A micro servo steers a small robot bicycle through a belt. This part hangs it between the side plates. Datum: servo shaft axis, level with the plates' top edges.

Requirements:
- Servo: lugs' top face 7.5 mm below datum; case 22.8 x 12.2 mm, centred 5.5 mm behind the shaft, rising 3 mm above the lugs. M2 lug holes 14 mm either side of the case's centre.
- On the case: an 11.6 mm tower round the shaft, 8 mm above the lugs, and a 5.5 mm boss 6 mm behind it.
- A pulley, 16 mm across, turns 1.3 mm above datum.
- Plates: inner faces 32 mm apart, with screw slots at (2.5, -9.5) and (15, -17.5) mm, rearward and up, in recesses 5.4 mm wide and 1 mm deep. The part slides 0.5 mm fore and aft to tension the belt.
- The head block stands 15.9 mm ahead; more than 5.8 mm down, its 4 mm thick arms run along the plates to 3.2 mm ahead; a deck covers the top from 10.3 mm behind, with an opening 30 mm wide from 16.3 to 32.3 mm behind, which clears the rear M2 head.
- Belt pull: 31 N forward, 13.2 mm above datum.
- Indoors; 300 yearly.

The servo has to hang with its shaft up and its pulley close above, so the mount is a flat top with a cheek down each side and the servo between them. Resin printing makes the keyhole and the pocket in one piece without tooling.

The lugs pull up against a block 7.5 mm deep. A pocket 3.3 mm deep takes the top of the case and leaves 4.2 mm of roof. The keyhole clears the tower by 0.2 mm all round. The M2 heads, 1.6 mm high, are sunk 0.8 mm, which leaves 0.5 mm under the pulley.

The belt pulls about 27 mm above the middle of the side screws: 31 × 27 = 840 N mm. The two screws a side are 14.8 mm apart, so each takes about 28 N from that. The cheeks are 8.5 mm thick to hold 8 mm pilots, and 5 mm spigots, 1 mm high, guide the mount in the recesses as it slides.

The part in build123d (millimetres):

```python
"""Servo mount. Its origin is on the servo's shaft, in the top face. The whole part lies below that face"""

from math import radians, tan
from build123d import *

LOW = (Align.CENTER, Align.CENTER, Align.MIN)
HIGH = (Align.CENTER, Align.CENTER, Align.MAX)
LEAD_IN = 0.3
WHEELBASE = 160
WHEEL_D = 65
AXLE_Z = WHEEL_D / 2
FRONT_X = -WHEELBASE / 2
SHAFT_SLIP_BORE = 5
BEARING_FLANGE_T = 1
FRAME_W, PLATE_T = 38, 3
OUTER_Y = FRAME_W / 2
INNER_Y = OUTER_Y - PLATE_T
TOP_Z = 93.5
SCREW_PILOT = 2
PILOT_DEPTH = 8
SPIGOT_D = 5
SPIGOT_H = 1
PLAY = 0.4
TENSION = 0.5  # the mount slides this far each way, to set the belt
LUG, LUG_DEPTH = 7, 8.5
RAKE = 9
HEAD = Location((FRONT_X, 0, AXLE_Z), (0, RAKE, 0))
NOSE_FRONT, NOSE_REAR, NOSE_UNDER, NOSE_SEAT = -7.5, 14, 44.5, 60.7
LOCK_WASHER_H = 2.2
FLANGE_T = 1
STEER_PULLEY = dict(teeth=30, bore=SHAFT_SLIP_BORE, flange=22, hub=16, hub_l=7.3, gap=7.2, screw=4)
STEER_CENTRES = 24.8
STEER_PULLEY_H = NOSE_SEAT + BEARING_FLANGE_T + LOCK_WASHER_H


def belt_middle(pulley):
    return pulley["hub_l"] + FLANGE_T + pulley["gap"] / 2


def on_head(along, up):
    """(x, z) of a point of the raked nose."""
    point = (HEAD * Pos(along, 0, up)).position
    return point.X, point.Z


SERVO_X = on_head(0, STEER_PULLEY_H + belt_middle(STEER_PULLEY))[0] + STEER_CENTRES
SERVO_DROP = 7.5
SERVO_L = 22.8
SERVO_W = 12.2
SERVO_OFFSET = 5.5
SERVO_ABOVE = 3
SERVO_LUG_L = 32.2
SERVO_HOLE_PITCH = 28
SERVO_TOWER_D = 11.6
SERVO_BOSS_D = 5.5
SERVO_BOSS_X = 6
SERVO_HOLES = [(SERVO_OFFSET + side * SERVO_HOLE_PITCH / 2, 0) for side in (-1, 1)]
MOUNT_SCREWS = [(-40.8, 84), (-28.3, 76)]
SERVO_SCREW_SINK = 0.8
DECK_T = 2.5


def nose_outline():
    """Top front, bottom front and bottom rear corner of the nose."""
    x, z = on_head(NOSE_FRONT, NOSE_UNDER)
    return [(x + (TOP_Z - z) * tan(radians(RAKE)), TOP_Z), (x, z), on_head(NOSE_REAR, NOSE_UNDER)]


def shifted(points, x, z):
    return [(px - x, pz - z) for px, pz in points]


def side_fixings(points, inset=0, depth=PILOT_DEPTH):
    """A locating spigot with a pilot hole on both sides of a cross member, at each (x, z)."""
    with Locations(*[Plane((x, side * (INNER_Y + SPIGOT_H), z), z_dir=(0, side, 0)) for x, z in points for side in (-1, 1)]):
        with Locations((0, 0, -LEAD_IN)):
            Cylinder(SPIGOT_D / 2, SPIGOT_H + inset - LEAD_IN, align=HIGH)
        Cone(SPIGOT_D / 2, SPIGOT_D / 2 - LEAD_IN, LEAD_IN, align=HIGH)
        Cylinder(SCREW_PILOT / 2, depth, align=HIGH, mode=Mode.SUBTRACT)


screws = shifted(MOUNT_SCREWS, SERVO_X, TOP_Z)
front, rear = nose_outline()[-1][0] - SERVO_X + TENSION, screws[1][0] + LUG / 2
with BuildPart() as mount:
    with Locations(((front + rear) / 2, 0, 0)):
        Box(rear - front, 2 * INNER_Y, DECK_T, align=HIGH)
    # Cheeks on both sides of the servo
    with BuildSketch(*[Plane.XZ.offset(y) for y in (-INNER_Y, INNER_Y - LUG_DEPTH)]):
        corners = [(x - LUG / 2, z - LUG / 2) for x, z in screws]
        Polygon((corners[0][0], 0), *corners, (rear, corners[1][1]), (rear, 0), align=None)
    extrude(amount=LUG_DEPTH)
    # Seat for the servo's lugs
    with Locations((SERVO_OFFSET, 0, 0)):
        Box(SERVO_LUG_L + 3, 2 * (INNER_Y - LUG_DEPTH), SERVO_DROP, align=HIGH)
    with Locations((SERVO_OFFSET, 0, -SERVO_DROP)):
        Box(SERVO_L + 0.4, SERVO_W + 0.4, SERVO_ABOVE + 0.3, align=LOW, mode=Mode.SUBTRACT)
    # Keyhole for the MG90S's tower and for the boss of its middle gear
    with BuildSketch():
        Circle((SERVO_TOWER_D + PLAY) / 2)
        SlotCenterPoint((SERVO_BOSS_X / 2, 0), (SERVO_BOSS_X, 0), SERVO_BOSS_D + 2 * PLAY)
        with Locations(*SERVO_HOLES):
            Circle(1.2)
    extrude(amount=-SERVO_DROP, mode=Mode.SUBTRACT)
    # The screws' heads are half sunk, to pass under the pulley; the front seat opens into the keyhole
    with BuildSketch():
        SlotCenterPoint((SERVO_HOLES[0][0] / 2, 0), SERVO_HOLES[0], 4 + PLAY)
        with Locations(SERVO_HOLES[1]):
            Circle((4 + PLAY) / 2)
    extrude(amount=-SERVO_SCREW_SINK, mode=Mode.SUBTRACT)
    side_fixings(screws)

result = mount.part
```
